- One of two uprights that hold a target board by its side edges on a mobile robot. The board slides in from above.
- Heights count from the ground.
- Board: 1,200 wide, up to 30 thick, from 428 to 1,628 high. The backs of the two posts are 1,232 apart.
- Back: bears on a frame member with M8 threads at 125 and 385.
- Between 427 and 471 the post stands in a slot 41.8 wide, which leaves 39 from the back.
- A rail hangs on one side at 1,032. A plate 5 thick, 26 wide and 150 high backs it inside the post.
- Loads: 160 N·m sideways at the rail, and 54 N of wind at 1,000.
- Rain runs down inside and must get out. 120 a year.

The board's edge needs a groove, so the post is a channel: 2 mm S355, laser cut and folded.

It is 40 mm wide, which leaves 0.9 mm a side in the slot, and 36 mm deep. Inside it measures 36 mm; less the 5 mm backing plate that leaves 31 for a 30 mm board. A centred board stands 20 mm deep between the flanges.

The channel runs from 100 to 1,625 mm, 3 mm short of the board's top. Both ends are open, so boards go in at the top and water leaves at the foot. The flanges' top corners are rounded by 15 mm.

The rail's moment and the wind add up at the upper screw, 615 mm below the wind: (160,000 + 54 × 615) / 2,860 mm³ = 68 MPa, against a yield strength of 355. The inside radius is 3 mm, 1.5 times the sheet's thickness. Two 9 mm holes take the screws, and the second fold needs a gooseneck punch.

CAD program (build123d, mm):

```python
"""Post. A channel that opens toward the other post: the target board slides down in the two. z = 0 is its foot, 100 above the ground, and x = 0 is its back."""

from build123d import *

SHEET = 2
EDGE_BREAK, SCREW_HOLE_SPAN = 0.3, 16  # the break on the cut edges of large sheets, and the least span that takes it
CLEAR = {3: 3.4, 4: 4.5, 5: 5.5, 6: 6.6, 8: 9, 10: 11}
POST, POST_W, POST_TOP, POST_CORNER = 36, 40, 1625, 15
POST_BEND = 1.5 * SHEET
POST_FOOT = 100
POST_SCREW_Z = (125, 385)


def folded(line, t, r=None):
    """The section of a sheet that lies to the left of a line of corners, bent at the inside radius r."""
    r = r or t
    corners = [Vector(p) for p in line]
    ways = [(b - a).normalized() for a, b in zip(corners, corners[1:])]
    lefts = [Vector(-w.Y, w.X) for w in ways]
    mitres = [lefts[0], *((a + b) / (1 + a.dot(b)) for a, b in zip(lefts, lefts[1:])), lefts[-1]]
    back = [p + m * t for p, m in zip(corners, mitres)]
    outside = [a.cross(b).Z > 0 for a, b in zip(ways, ways[1:])]
    with BuildSketch() as section:
        with BuildLine():
            FilletPolyline(corners, radius=[r + t * o for o in outside])
            FilletPolyline(back, radius=[r + t * (not o) for o in outside])
            Line(corners[0], back[0])
            Line(corners[-1], back[-1])
        make_face()
    return section.sketch


def broken(sheet, size, free=lambda p: True):
    """A sheet with its free cut edges broken; screw holes and the short edges across its thickness stay square."""
    with BuildPart() as part:
        add(sheet)
        normals = {}
        for face in part.faces():
            for edge in face.edges():
                normals.setdefault(edge, []).append(face.normal_at(edge @ 0.5))
        square = [edge for edge, meet in normals.items() if abs(meet[0].dot(meet[-1])) < 0.5]
        if size:
            chamfer([edge for edge in square if edge.bounding_box().diagonal > SCREW_HOLE_SPAN and free(edge @ 0.5)], size)
    return part.part


edge_break = EDGE_BREAK

height = POST_TOP - POST_FOOT
with BuildPart() as post:
    extrude(folded([(POST, POST_W / 2), (0, POST_W / 2), (0, -POST_W / 2), (POST, -POST_W / 2)], SHEET, POST_BEND), height, dir=(0, 0, 1))
    fillet(post.edges().filter_by(Axis.Y).group_by(Axis.Z)[-1].group_by(Axis.X)[-1], POST_CORNER)
    with Locations([Location((0, 0, z - POST_FOOT), (0, 90, 0)) for z in POST_SCREW_Z]):
        Hole(CLEAR[8] / 2)

result = broken(post.part, edge_break)
```
